A camera looks down through the middle of a lifting mechanism, so the gear that links its screws must turn round a fixed tube. Heights are from the underside of the gear's bearing.

- Bearing: 80 x 100 x 10 mm, its inner ring fixed on the tube. The gear is carried by the outer ring.
- Three driven gears: 36 teeth, on a 96 mm radius at 30, 150 and 270 degrees.
- One driving pinion: 24 teeth, on an 84 mm radius at 90 degrees.
- All are module 2 with a 20 degree pressure angle; their teeth span 0 to 14 mm.
- A fixed plate lies above, at 15 mm.
- Peak tooth force from the pinion 370 N, at 60 rpm.
- Closed, greased case. 200 a year.

Both centre distances lead to 60 teeth: 96 − 36 = 60 and 84 − 24 = 60 at module 2. The root circle is then 115 mm, which leaves a 7.5 mm rim round the 100 mm bearing. The bearing can sit inside the gear, and the two together stay 14 mm high with 1 mm of air under the plate.

The seat is 10 mm deep, with 0.02 mm of interference. Above it the bore narrows to 95 mm. That lip rests on the outer ring, so the gear can't sink.

At 370 N, a 14 mm face and a form factor of 0.42 give about 31 MPa in the tooth. Quenched and tempered 42CrMo4 carries this easily. I start from tube, as most of a solid bar would become chips. The teeth are hobbed with the gear held in its bearing seat, so they run true to the bearing.

The model, in CadQuery:

```python
"""Sun gear."""

import math
import cadquery as cq

LEAD_IN = 0.5
PRESS = 0.04  # interference of a pressed seat; the sun gear's bearing has half of it
MODULE, BACKLASH = 2, 0.1
SUN_TEETH = 60
LIFT_FACE = 14
SUN_OD = 100
SUN_B = 10
SUN_LIP = 95


def half_section(points):
    """The half section of a turned piece, from (diameter, z) corners."""
    return cq.Workplane("XZ").polyline([(d / 2, z) for d, z in points]).close()


def gear_outline(teeth):
    """Involute teeth of 20 degrees; one tooth is centred on +x."""
    pressure, pitch = math.radians(20), MODULE * teeth / 2
    base, root, tip = pitch * math.cos(pressure), pitch - 1.25 * MODULE, pitch + MODULE
    middle = (root + tip) / 2

    def spot(radius, tooth, side):
        roll = math.acos(base / radius)
        half = (math.pi * MODULE / 2 - BACKLASH) / (2 * pitch) + math.tan(pressure) - pressure - math.tan(roll) + roll
        turn = 2 * math.pi * tooth / teeth + side * half
        return radius * math.cos(turn), radius * math.sin(turn)

    outline = cq.Workplane("XY").moveTo(*spot(root, 0, -1))
    for k in range(teeth):
        if k > 0:
            outline = outline.lineTo(*spot(root, k, -1))
        outline = (
            outline.threePointArc(spot(middle, k, -1), spot(tip, k, -1))
            .lineTo(*spot(tip, k, 1))
            .threePointArc(spot(middle, k, 1), spot(root, k, 1))
        )
    return outline.close()


SUN_SEAT = SUN_OD - PRESS / 2
SUN_INSIDE = [(SUN_SEAT + 1, 0), (SUN_SEAT, LEAD_IN), (SUN_SEAT, SUN_B), (SUN_LIP, SUN_B), (SUN_LIP, LIFT_FACE)]

inside = half_section([(0, 0), *SUN_INSIDE, (0, LIFT_FACE)]).revolve(360, (0, 0, 0), (0, 1, 0))
gear = gear_outline(SUN_TEETH).extrude(LIFT_FACE).cut(inside)

result = gear
```
